Design the glazed door's frame for a wood stove. Zero is the door's centre on the firebox's front face, in mm. The opening is 322 × 268, centred 2 to the left, and is sealed by a glass-fibre rope, 14.5 high as laid, which wants 10 to 30% of squeeze. Two 7.7 hinge pins stand at x 193.5, 17 ahead of the face; washers at heights −115.5 and 90.5 carry the door. The latch rod has a 1/2-13 thread at x −151, height 0, with a 6 mm stop dowel at x −148, height 26.5. The pane is 275 × 244.5 × 4, edged with 3 mm tape squeezed to 2.4, under a 1 mm frame and eight clips with M4 screws at x ±148, heights ±42 and ±96. A person may lean 300 N on the free edge, door open or shut. 2,000 a year.

Rope groove, glass seat, hinge lugs and latch boss all belong to one frame, so it is sand-cast in grey iron for the cost of a pattern. Its back is then milled, drilled and tapped, and the hinge holes are drilled in a jig.

The frame is 358 × 306, with 1.5° of draft on its edge. Its back stands 3 off the firebox. In a groove 9 deep, the rope stands 5.5 proud and is squeezed by 2.5, or 17%.

The window is 257 × 209.5, so the iron laps the pane by 9 at the sides and 17.5 at top and bottom. The milled seat, 280 × 249.5, leaves 2.5 round the glass for the tape.

At x −151 the latch thread keeps about 4.7 of iron toward both the glass seat and the groove. A pad in front lengthens it to 23.5.

Leaning on the edge pulls each hinge with 300 × 372 / 206 = 542 N. The lugs are 27 high after their undersides are milled, with 8 mm holes.

The part in FreeCAD (millimetres):

```python
"""Door."""

import FreeCAD as App
import Part
from FreeCAD import Vector
from math import radians, sqrt, tan

DOOR_W = 358
DOOR_H = 306
DOOR_DRAFT = 1.5
DOOR_BACK, DOOR_EDGE, DOOR_FRONT, DOOR_BEVEL = 3, 16, 26.5, 23
WINDOW_W, WINDOW_H, WINDOW_EDGE_R, GLASS_SEAT, PAD = 257, 209.5, 1.5, 17, (28, 36)
PANE_T = 4
POCKET_W, POCKET_H, POCKET_R, PARTING = 280, 249.5, 4.2, 14  # the pane's milled seat
TAPE_T = 2.4
FRAME_T = 1
CLIP_X = 148
CLIP_ZS = (-96, -42, 42, 96)
RECESS_W, CLIP_TAP, CLIP_DRILL = 12, 8.5, 11
ROPE_PATH = (337, 285, 15)
ROPE_W = 12
GROOVE_D = 9
CLIP_SEAT = GLASS_SEAT - PANE_T - 2 * TAPE_T - FRAME_T
CLIPS = [(side * CLIP_X, z) for side in (-1, 1) for z in CLIP_ZS]
HINGE_X, HINGE_Y, HINGE_ZS, HINGE_BORE = 193.5, -17, (-103, 103), 8
EAR_H, EAR_SEAT, EAR_CUTTER = 29, 12.5, 12  # the door's lugs; their undersides are milled
EAR_PLAN = [(154, -26), (193, -31), (210, -14), (202, -6), (154, -6)]
EAR_CUT_X = DOOR_W / 2 + EAR_CUTTER / 2 + 0.3
HANDLE_D = 12.7
HANDLE_X = -151  # leaves 4.7 of iron on either side of the thread
STOP_D = 6
STOP_HOLE = 5.985
STOP_DEPTH = 14
STOP_Z = 26.5
STOP_X = HANDLE_X + STOP_D / 2


def outline(points, depth):
    """A closed wire at a depth, alternately a line and an arc; points are start, end, arc middle."""
    points = [Vector(x, -depth, z) for x, z in points]
    edges = []
    for i in range(0, len(points), 3):
        start, end, middle = points[i:i + 3]
        edges.append(Part.LineSegment(start, end).toShape())
        edges.append(Part.Arc(end, middle, points[(i + 3) % len(points)]).toShape())
    return Part.Wire(edges)


def rounded(width, height, radius, depth):
    x, z, r = width / 2, height / 2, radius
    m = r * (1 - sqrt(0.5))
    return outline([
        (x, r - z), (x, z - r), (x - m, z - m),
        (x - r, z), (r - x, z), (m - x, z - m),
        (-x, z - r), (-x, r - z), (m - x, m - z),
        (r - x, -z), (x - r, -z), (x - m, m - z),
    ], depth)


def drafted(width, height, radius, start, end, draft):
    """A rounded rectangle at depth start, widening by the draft up to depth end."""
    grow = abs(end - start) * tan(radians(draft))
    near = rounded(width, height, radius, start)
    far = rounded(width + 2 * grow, height + 2 * grow, radius + grow, end)
    return Part.makeLoft([near, far], True, True)


def slot(x, z, length, width, depth):
    r = width / 2
    s = length / 2 - r
    wire = outline([
        (x - s, z - r), (x + s, z - r), (x + s + r, z),
        (x + s, z + r), (x - s, z + r), (x - s - r, z),
    ], 0)
    return Part.Face(wire).extrude(Vector(0, -depth, 0))


def drill(x, z, diameter, depth):
    return Part.makeCylinder(diameter / 2, depth, Vector(x, 0, z), Vector(0, -1, 0))


def door_ear():
    slim = EAR_H / 2 - 20 * tan(radians(2))
    # draft both ways from the parting
    profile = Part.Face(Part.makePolygon([
        Vector(0, 20 - PARTING, -slim),
        Vector(0, 20 - PARTING, slim),
        Vector(0, -PARTING, EAR_H / 2),
        Vector(0, -20 - PARTING, slim),
        Vector(0, -20 - PARTING, -slim),
        Vector(0, -PARTING, -EAR_H / 2),
        Vector(0, 20 - PARTING, -slim),
    ])).extrude(Vector(DOOR_W, 0, 0))

    plan = [Vector(x, y, -EAR_H) for x, y in EAR_PLAN]
    ear = Part.Face(Part.makePolygon(plan + plan[:1])).extrude(Vector(0, 0, 2 * EAR_H))
    corners = [e for e in ear.Edges
               if abs(e.CenterOfMass.z) < 1 and e.CenterOfMass.x > EAR_PLAN[0][0] + 1]
    ear = ear.makeFillet(7, corners).common(profile)
    rims = [e for e in ear.Edges
            if abs(e.CenterOfMass.z) > slim and e.CenterOfMass.x > EAR_PLAN[0][0] + 1
            and abs(e.CenterOfMass.y + PARTING) > 0.01]
    return ear.makeFillet(2, rims)


def door_casting():
    x, z = DOOR_W / 2, DOOR_H / 2
    bevel = Part.makeWedge(
        DOOR_BEVEL - x, -DOOR_FRONT, DOOR_BEVEL - z, -z, -x,
        x - DOOR_BEVEL, -DOOR_EDGE, z - DOOR_BEVEL, z, x,
    )
    inset = (DOOR_EDGE - DOOR_BACK) * tan(radians(DOOR_DRAFT))
    door = Part.makeWedge(
        -x, -DOOR_EDGE, -z, inset - z, inset - x,
        x, -DOOR_BACK, z, z - inset, x - inset,
    ).fuse(bevel)
    door = door.makeFillet(3, [e for e in door.Edges if e.CenterOfMass.y < -DOOR_BACK - 0.01])
    # pad for the handle
    pad = drafted(*PAD, 3, DOOR_FRONT, DOOR_EDGE, 20).translated(Vector(HANDLE_X, 0, 0))
    door = door.fuse(pad).removeSplitter()

    ear = door_ear()
    door = door.fuse([ear.translated(Vector(0, 0, z)) for z in HINGE_ZS])
    # the lines where the ears meet the door are rounded
    joints = [e for e in door.Edges
              if abs(abs(e.CenterOfMass.z) - HINGE_ZS[1]) < EAR_H / 2 + 1
              and all(EAR_PLAN[0][0] < v.X < DOOR_W / 2 + 1 for v in e.Vertexes)]
    door = door.makeFillet(2, joints)

    door = door.cut(drafted(WINDOW_W, WINDOW_H, 3, DOOR_FRONT, PARTING, -2))
    window = [e for e in door.Edges
              if abs(e.CenterOfMass.x) < WINDOW_W / 2 + 1
              and abs(e.CenterOfMass.y + DOOR_FRONT) < 0.1
              and abs(e.CenterOfMass.z) < WINDOW_H / 2 + 1]
    door = door.makeFillet(WINDOW_EDGE_R, window)

    top = (ROPE_W + 0.8) / 2
    bottom = top - (GROOVE_D + 1) * tan(radians(2))
    width, height, radius = ROPE_PATH
    floor = DOOR_BACK + GROOVE_D
    outer = drafted(width + 2 * bottom, height + 2 * bottom, radius + bottom, floor, DOOR_BACK - 1, 2)
    inner = drafted(width - 2 * bottom, height - 2 * bottom, radius - bottom, floor, DOOR_BACK - 1, -2)
    groove = outer.cut(inner)
    groove = groove.makeFillet(
        ROPE_W / 2 - 1, [e for e in groove.Edges if abs(e.CenterOfMass.y + floor) < 0.01]
    )
    return door.cut(groove)


door = door_casting()
door = door.cut(Part.Face(rounded(POCKET_W, POCKET_H, POCKET_R, 0)).extrude(Vector(0, -GLASS_SEAT, 0)))
door = door.cut([
    slot(EAR_CUT_X + 20, z - EAR_SEAT - EAR_CUTTER / 2, 40 + EAR_CUTTER, EAR_CUTTER, 2 * DOOR_FRONT)
    for z in HINGE_ZS
])
door = door.cut(Part.makeCylinder(HINGE_BORE / 2, DOOR_H, Vector(HINGE_X, HINGE_Y, -DOOR_H / 2)))
door = door.cut([  # seats of the glass retainers
    slot(x * (1 - 8 / CLIP_X), z, 16 + RECESS_W, RECESS_W, CLIP_SEAT) for x, z in CLIPS
])
door = door.cut([drill(x, z, 4, CLIP_SEAT + CLIP_TAP) for x, z in CLIPS])  # M4
door = door.cut([drill(x, z, 3.3, CLIP_SEAT + CLIP_DRILL) for x, z in CLIPS])
door = door.cut(drill(HANDLE_X, 0, HANDLE_D, 2 * DOOR_FRONT))
door = door.cut(drill(STOP_X, STOP_Z, STOP_HOLE, DOOR_BACK + STOP_DEPTH + 1))

result = door
Part.show(result)
```
